Each of the two doors of an air shower is a welded frame, 688 x 1830 x 40 mm, glazed above and sheeted below. This part is its upright on the hinge side; we need 600 a year.

Heights are from the leaf's middle, depths from its outer face.
- Top and bottom rails: 50 wide, 40 deep, meeting the upright in mitred corners. A 100 wide mid rail butts on at height 0.
- Hinges: three, at 0 and ±650, on the outer edge. Each has M5 screws at its centre and 36 above and below, at depth 20. Their nuts also grip a 25 x 3 mm bar that lies inside, behind all three hinges.
- Glazing beads: on the inner edge, held by 2.9 mm tapping screws at depth 7.5, heights ±157.5, ±457.5 and ±757.5.

Someone may lean on the open door with 200 N. It pivots on a buffer at the mid rail, 166 mm from the hinge axis, and its edge is at 691 mm. The hinges therefore take about 200 x 691/166 - 200 = 630 N. The surface is wiped daily with isopropanol.

Rectangular tube gives flat faces for hinges and beads and is closed against dust. It is 50 x 40 mm, the rails' own section, so the 45° saw cuts meet on all four sides and the corners polish out after welding. 304 takes the daily isopropanol.

The wall is 1.2 mm. That is thin for hinge screws, but the bar inside shares their load: each of the nine 7 mm holes takes a rivet nut that grips wall and bar together. If the middle hinge took the whole 630 N, each of its three screws would carry 210 N. Against the wall alone that is 210/(7 x 1.2) = 25 MPa. This hinge is level with the mid rail, so the force crosses the tube there and hardly bends it along its length.

The inner edge has six 2.3 mm holes, in which the beads' tapping screws cut their own thread. All holes go through one wall only.

CAD program (OpenSCAD, mm):

```openscad
// Hinge stile.

$fn = 96;
eps = 0.01;

T = 1.2;
FRAME_DEPTH = 70;
CORE_2_9 = 2.3;  // for 2.9 tapping screws
RIVET_NUT_5 = 7;  // shank
LEAF_HEIGHT = 1830;
LEAF = 40;
STILE = 50;
MID_RAIL = 100;
TUBE_R = 2;
HINGE_Z = [-650, 0, 650];
HINGE_HOLES = [-36, 0, 36];
HINGE_SCREW_Y = 20;
LIGHT_HEIGHT = (LEAF_HEIGHT - MID_RAIL) / 2 - STILE;  // each of a leaf's two openings
LIGHT_Z = (MID_RAIL + LIGHT_HEIGHT) / 2;
BEAD_DEPTH = 15;
LONG_BEAD_SCREWS = [-300, 0, 300];
STILE_BEAD_HOLES = [for (s = [-1, 1], z = LONG_BEAD_SCREWS) [STILE, BEAD_DEPTH / 2, s * LIGHT_Z + z]];
STILE_HINGE_HOLES = [for (z = HINGE_Z, h = HINGE_HOLES) [0, HINGE_SCREW_Y, z + h]];

// Holes along x, through the wall at each point.
module holes(d, points, depth = 4) {
    for (p = points)
        translate(p)
            rotate([0, 90, 0])
                cylinder(d = d, h = 2 * depth, center = true);
}

// A length of section along z, mitred at both ends.
module member(length) {
    intersection() {
        linear_extrude(length + 2 * eps, center = true)
            children();
        rotate([90, 0, 0])
            linear_extrude(4 * FRAME_DEPTH, center = true)
                polygon([
                    [-eps, -length / 2 - eps],
                    [MID_RAIL, MID_RAIL - length / 2],
                    [MID_RAIL, length / 2 - MID_RAIL],
                    [-eps, length / 2 + eps]
                ]);
    }
}

module rounded_rectangle(width, depth, radius) {
    offset(r = radius)
        offset(delta = -radius)
            square([width, depth], center = true);
}

module tube(width, depth, wall = T, radius = TUBE_R) {
    translate([width / 2, depth / 2])
        difference() {
            rounded_rectangle(width, depth, radius);
            rounded_rectangle(width - 2 * wall, depth - 2 * wall, radius - wall);
        }
}

module stile() {
    difference() {
        member(LEAF_HEIGHT) tube(STILE, LEAF);
        holes(CORE_2_9, STILE_BEAD_HOLES);
    }
}

difference() {
    stile();
    holes(RIVET_NUT_5, STILE_HINGE_HOLES);
}
```
